This wheel snaps a changeover switch's cams through 60° and holds them at either end.

Datum: shaft axis; z back from the panel; angles from horizontal at mid-travel.
- Driver in front: hub 10.7 across to z 15, its 9 mm washer and screw to z 19.2. Two opposed jaws at 45°, 55° wide, radius 8.3, z 5.6–12.6, push the wheel after 35° of free travel either way.
- Torsion spring round the jaws: inside radius 8.9; its legs, 5 apart at 0°, z 5.7–12.7, also straddle the driver beyond radius 15.4.
- Fixed stop faces at ±58° and opposite, from radius 13.5; blows up to 0.2 J.
- Bearing hole 16.6, z 16–18.4.
- Two sprung noses, radius 1.5, at ±90°, z 18.6–25.8, pressing 32 N at radius 6.2.
- Cam behind z 25.8: D socket 7.1, 8.2 deep, round for the first 2.8, then with its flat 1.65 off axis at −137.5°.
- Greased; 3,000 a year.

So many jobs on one axis call for a single moulding, in flame-retardant nylon with 30% glass.

Two arms meet the stops. They are 56° wide, since 58° less half the 60° throw leaves 28° each side. The blow bends them at the root, so they are 3 mm thick and grow from a disc of 21 mm with R4 fillets. I estimate 80 to 100 MPa there, still to be tested.

In front stand two jaws of 55°, which leave the 35° of free travel between them and the driver's. A dog 5 mm wide, at radius 12.5 to 15, fills the space between the spring's legs.

A 16.4 mm journal runs in the bearing. Behind it is a star with six 120° notches, one every 60°, so that both noses rest in a notch at each end; its crests are rounded to R1. The D peg, 7 mm across and 8 mm long, fits the cam one way only. The middle is cored, which clears the driver's screw and avoids a thick lump.

CAD program (FreeCAD, mm):

```python
"""Star wheel."""

from math import acos, cos, degrees, hypot, radians, sin, sqrt, tan

import FreeCAD as App
import Part
from FreeCAD import Vector

DRAFT = 0.6  # degrees, on moulded walls
RUN = 0.2  # of moulded running fits and over powder coat
THROW = 60
WIND = 35
SHAFT_END = 15
HUB = 11
FLOOR = 2.4
BEARING_PLAY = 0.3
DRIVE_DEEP = 16
DETENT_DEEP = 10
DECK_Z = DRIVE_DEEP + DETENT_DEEP
ARM_R, ARM_T, STOP_R, STOP_ANGLE, JAW_R = 18.4, 3, 13.5, 58, 8.3
WHEEL_R, ARM_ROOT = 10.5, 4  # the star wheel's disc and the roots of its arms bear the blow on the stops
DOG_W = 5
WHEEL_DOG = (12.5, 15)
DRIVER_Z, WHEEL_Z = FLOOR + RUN, DRIVE_DEEP - RUN - ARM_T
STAR_R, STAR_ROOT, STAR_CORE, CREST_R, JOURNAL = 8, 6, 8, 1, 16.4
PEG_D, PEG_FLAT, PEG_L, PEG_CORE = 7, 1.6, 8, 2.4  # a D peg couples star wheel and cams one way only
LEVER_REST = 12.5
MICRO_ANGLE = -90
FLAT_ANGLE = MICRO_ANGLE + LEVER_REST - 90 + THROW / 2  # of the peg's flat, as in the cam's socket
SHAFT_WASHER = 0.8

ORIGIN, UP = Vector(0, 0, 0), Vector(0, 0, 1)


def level(z):
    return Vector(0, 0, z)


def turned(body, angle):
    return body.rotated(ORIGIN, UP, angle)


def draft_inset(height):
    """How far a moulded wall leans in over its height."""
    return height * tan(radians(DRAFT))


def cored_hole(d, height, origin, direction):
    """A core that widens with the draft towards its mouth."""
    return Part.makeCone(d / 2, d / 2 + height * radians(DRAFT), height, Vector(*origin), Vector(*direction))


# The spring drives its dog, the detents lie in its notches, and its peg turns the cams
star_z, recess = DRIVE_DEEP + FLOOR - RUN, SHAFT_END + SHAFT_WASHER + BEARING_PLAY - WHEEL_Z
peg_z = DECK_Z - RUN

# A disc with two arms that swing between the housing's stops
arm_half = STOP_ANGLE - THROW / 2
arm = turned(Part.makeCylinder(ARM_R, ARM_T, level(WHEEL_Z), UP, 2 * arm_half), -arm_half)
wheel = Part.makeCylinder(WHEEL_R, ARM_T, level(WHEEL_Z))
wheel = wheel.fuse(arm).removeSplitter()
wheel = wheel.fuse(turned(arm, 180)).removeSplitter()
roots = [
    e
    for e in wheel.Edges
    if abs(e.tangentAt(e.FirstParameter).z) > 0.99 and hypot(e.CenterOfMass.x, e.CenterOfMass.y) < STOP_R
]
wheel = wheel.makeFillet(ARM_ROOT, roots)

# A dog between the spring's legs, and two jaws inside its coil that drive outright at the end of the lost motion
teeth_h = WHEEL_Z - (DRIVER_Z + ARM_T + RUN)
inset = draft_inset(teeth_h)

jaw_in, jaw_half = (HUB + BEARING_PLAY) / 2, radians((90 - WIND) / 2)
profile = Part.makePolygon(
    [
        Vector(jaw_in, 0, WHEEL_Z),
        Vector(JAW_R, 0, WHEEL_Z),
        Vector(JAW_R - inset, 0, WHEEL_Z - teeth_h),
        Vector(jaw_in + inset, 0, WHEEL_Z - teeth_h),
        Vector(jaw_in, 0, WHEEL_Z),
    ]
)
half_ring = turned(Part.Face(profile), -90).revolve(ORIGIN, UP, 180)
reach = 2 * JAW_R
wedge = Part.Face(
    Part.makePolygon(
        [
            level(WHEEL_Z),
            Vector(reach, -reach * tan(jaw_half), WHEEL_Z),
            Vector(reach, reach * tan(jaw_half), WHEEL_Z),
            level(WHEEL_Z),
        ]
    )
).extrude(Vector(inset / sin(jaw_half), 0, -teeth_h))  # leans so that both flanks get their draft
jaw = half_ring.common(wedge)

dog = Part.makeWedge(
    WHEEL_DOG[0], 0, -DOG_W / 2, -DOG_W / 2 + inset, WHEEL_DOG[0] + inset,
    WHEEL_DOG[1], teeth_h, DOG_W / 2, DOG_W / 2 - inset, WHEEL_DOG[1] - inset,
)
dog = dog.rotated(ORIGIN, Vector(1, 0, 0), -90).translated(level(WHEEL_Z))
wheel = wheel.fuse(turned(jaw, 135)).fuse(turned(jaw, 315)).fuse(dog)

wheel = wheel.fuse(Part.makeCylinder(JOURNAL / 2, star_z - WHEEL_Z, level(WHEEL_Z)))

# Six notches of 120 degrees make the star two crossed triangles with rounded tips
tip_r = STAR_ROOT * sqrt(3)
crest_angle = 60 - degrees(acos((tip_r / 2 - CREST_R) / (STAR_R - CREST_R)))  # from a tip to its roundings' centres


def triangle(z, inset):
    """The outline of a triangle at z, with its sides moved in by inset."""

    def point(centre, out):
        c, o = radians(centre), radians(out)
        big, small = STAR_R - CREST_R, CREST_R - inset
        return Vector(big * cos(c) + small * cos(o), big * sin(c) + small * sin(o), z)

    edges = []
    for a in (30, 150, 270):
        first, last = a - crest_angle, a + crest_angle
        middle = (60 + crest_angle) / 2
        start, end = point(first, a - 60), point(last, a + 60)
        edges += [
            Part.Arc(start, point(first, a - middle), point(first, first)).toShape(),
            Part.Arc(point(first, first), point(a, a), point(last, last)).toShape(),
            Part.Arc(point(last, last), point(last, a + middle), end).toShape(),
            Part.LineSegment(end, point(first + 120, a + 60)).toShape(),
        ]
    return Part.Wire(edges)


half_star = Part.makeLoft([triangle(star_z, 0), triangle(peg_z, draft_inset(peg_z - star_z))], True, True)
wheel = wheel.fuse(half_star.fuse(turned(half_star, 180)))

# The D peg; its root is round, like the mouth of the cam's socket
inset = draft_inset(PEG_L)
beyond_flat = Part.makePlane(PEG_D, 2 * PEG_D, Vector(PEG_FLAT, -PEG_D, peg_z)).extrude(Vector(-inset, 0, PEG_L))
peg = Part.makeCone(PEG_D / 2, PEG_D / 2 - inset, PEG_L, level(peg_z)).cut(beyond_flat)
wheel = wheel.fuse(turned(peg, FLAT_ANGLE)).fuse(Part.makeCylinder(PEG_D / 2, FLOOR + RUN, level(peg_z)))

for d, depth in ((HUB, recess), (STAR_CORE, peg_z - ARM_T - WHEEL_Z)):  # bears the driver, clears its screw
    wheel = wheel.cut(cored_hole(d, depth, (0, 0, WHEEL_Z + depth), (0, 0, -1)))

core_x = (PEG_FLAT - PEG_D / 2) / 2
peg_core = cored_hole(PEG_CORE, PEG_L + ARM_T, (core_x, 0, peg_z - ARM_T), (0, 0, 1))
wheel = wheel.cut(turned(peg_core, FLAT_ANGLE))

result = wheel.removeSplitter()
Part.show(result)
```
